A desktop teaching robot has an upright gearmotor on the left of its tower. This part covers it and keeps it in view.

Datum: x forward, y up from the table, z outwards from the tower's middle plane.
- The tower frame's face is at z = 17.5. Its outline is 56 mm wide at y = 62 and runs tangent into a 24 mm radius centred at y = 142.
- Four frame pillars, 4.6 mm across with pilots for 2.2 mm screws, end at z = 43.2. They stand at x = ±20.5, y = 67.5 and 118. Screw heads are 4.2 mm wide and 1.8 mm high.
- The gearmotor reaches z = 44.4 at its gearbox, which ends at y = 82. A domed screw head stands on the gearbox at x = 2.7, up to y = 83.8, and reaches z = 44. The motor and its clips above the gearbox reach z = 40.6.
- The turntable's deck is at y = 62 and must not hold the cover off the frame.
- Hold a lamp at x = −1.5, y = 86.5 by its soft sleeve, 4.5 mm across and 2.8 mm long, with its leads inwards.
- Indoor handling by children; 20,000 a year.

The cover has to be clear, tough and removable, so I mould it in smoke-tinted polycarbonate as one open shell with 1.8 mm walls. Its outline follows the frame's arch. The front lies at z = 47, which puts the inner face at 45.2 and leaves 0.8 mm to the gearmotor. The sides draw in by 0.55° for the mould, and the front edge is rounded by 2.5 mm for hands.

Four 7.2 mm bosses run back from the front and land on the pillars at z = 43.2, so the screws clamp plastic to plastic and don't bend the front. The heads sit in 2 mm recesses with 1.8 mm of material under them.

The lower edge stops at y = 62.3. That 0.3 mm gap lets the cover seat on the frame and not on the deck. A lamp socket stands in from the front and passes the domed screw head on the gearbox by 0.6 mm. Its 4.3 mm bore squeezes the 4.5 mm sleeve, so the lamp needs no clip or glue.

The part in CadQuery (millimetres):

```python
"""Tower cover left. It is drawn with z outwards and mirrored at the end, so the finished part lies at negative z: its front is at z = -47."""

import math
import cadquery as cq

WALL = 1.8
PLAY = 0.2
SMALL = dict(clear=2.4, recess=5.4)
SEAT = 1.8  # plastic under a screw's head
DECK_TOP = 62
TOWER_FOOT, ARCH_R, ARCH_Y = 28, 24, 142
FRAME_Z = 17.5
LEFT_COVER_Z, COVER_EDGE, COVER_GAP = 47, 2.5, 0.3
LEFT_COVER_SCREWS = [(x, y) for x in (-20.5, 20.5) for y in (67.5, 118)]
BASE_LAMP = (-1.5, 86.5)
LAMP_GRIP = 2.8
LAMP_SEAT = 4.3
LAMP_MOUTH = 42.1  # of the socket in the tower cover


def lean(depth, draft):
    return abs(depth) * math.tan(math.radians(draft))


def post(places, d, root, tip, draft=0.6):
    """Round bosses or recesses of diameter d at the tip, which widen towards the root."""
    cone = cq.Solid.makeCone(d / 2, d / 2 + lean(root - tip, draft), root - tip)
    return (
        cq.Workplane("XY", origin=(0, 0, tip))
        .pushPoints(places)
        .eachpoint(lambda loc: cone.moved(loc), True)
    )


def pin(places, d, start, end):
    return cq.Workplane("XY", origin=(0, 0, start)).pushPoints(places).circle(d / 2).extrude(end - start)


def arch(inset=0):
    """The round top and its tangent sides, down to a floor below the deck."""
    floor = DECK_TOP - 6
    drop = ARCH_Y - floor
    side = math.acos(ARCH_R / math.hypot(TOWER_FOOT, drop)) - math.atan2(drop, TOWER_FOOT)
    radius = ARCH_R - inset
    foot = (radius + drop * math.sin(side)) / math.cos(side)
    x, y = radius * math.cos(side), ARCH_Y + radius * math.sin(side)
    return (
        cq.Workplane("XY", origin=(0, 0, FRAME_Z))
        .moveTo(-foot, floor)
        .lineTo(foot, floor)
        .lineTo(x, y)
        .threePointArc((0, ARCH_Y + radius), (-x, y))
        .close()
    )


def cover_body(inset=0):
    return (
        arch(inset)
        .extrude(LEFT_COVER_Z - inset - FRAME_Z, taper=0.55)
        .faces(">Z")
        .edges()
        .fillet(max(COVER_EDGE - inset, 0.7))
    )


top = LEFT_COVER_Z
screws = LEFT_COVER_SCREWS

room = (
    cover_body(WALL)
    .cut(post(screws, SMALL["recess"] + 1.8, top, top - 2 - SEAT))
    .cut(post([BASE_LAMP], LAMP_SEAT + 2.2, top, LAMP_MOUTH))
    .union(pin([BASE_LAMP], LAMP_SEAT, LAMP_MOUTH, LAMP_MOUTH + LAMP_GRIP + PLAY))
)

# Open towards the turntable.
above_deck = (
    cq.Workplane("XY", origin=(0, 0, FRAME_Z))
    .moveTo(-40, DECK_TOP + COVER_GAP)
    .lineTo(40, DECK_TOP + COVER_GAP)
    .lineTo(40, 180)
    .lineTo(-40, 180)
    .close()
    .extrude(top + 1 - FRAME_Z, taper=0.55)
)

shell = (
    cover_body()
    .intersect(above_deck)
    .cut(room)
    .cut(post(screws, SMALL["recess"] - 0.4, top, top - 2, 3))
    .cut(pin(screws, SMALL["clear"], top - 6, top))
)

result = shell.mirror("XY")
```
